A controller chip on a server card gives off 8 W, which has to cross from its metal lid into a heat sink.

Requirements:
- The lid is 21 mm square and flat; the sink's underside is flat and larger than the lid.
- Two springs press the sink down with 14 N in total, and nothing else sets the gap.
- The part may cost 5 K at most between lid and sink.
- It is fitted to the sink first, and must stay there while the sink is turned over and set down.
- It must let go of the lid when the sink is removed.
- Surrounding air: up to 55 °C. Need: 100,000 a year.

Lid and sink are never quite parallel, so a soft filler beats bare metal contact. Filled silicone sheet at 3 W/mK is self-adhesive on the sink's side and cuts cleanly on a steel-rule die.

At 20 mm square it stays 0.5 mm inside the lid's edge all round, so a small error in placing it loses no area. The corners are rounded by 0.6 mm.

The sheet is 0.5 mm thick and should settle to about 0.4 mm under 14 / 400 = 0.035 MPa. The drop is then 8 x 0.0004 / (3 x 0.0004) = 2.7 K. Even unsqueezed it would be 3.3 K, still within the 5 K allowed. The amount of squeeze is to be tested.

The part in OpenSCAD (millimetres):

```openscad
// Thermal pad.

$fn = 96;

PAD_W = 20;
PAD_T = 0.5;
FLAT_R = 0.6;
width = PAD_W;
length = PAD_W;
thickness = PAD_T;

linear_extrude(height = thickness)
    offset(r = FLAT_R)
        offset(delta = -FLAT_R)
            square([width, length], center = true);
```
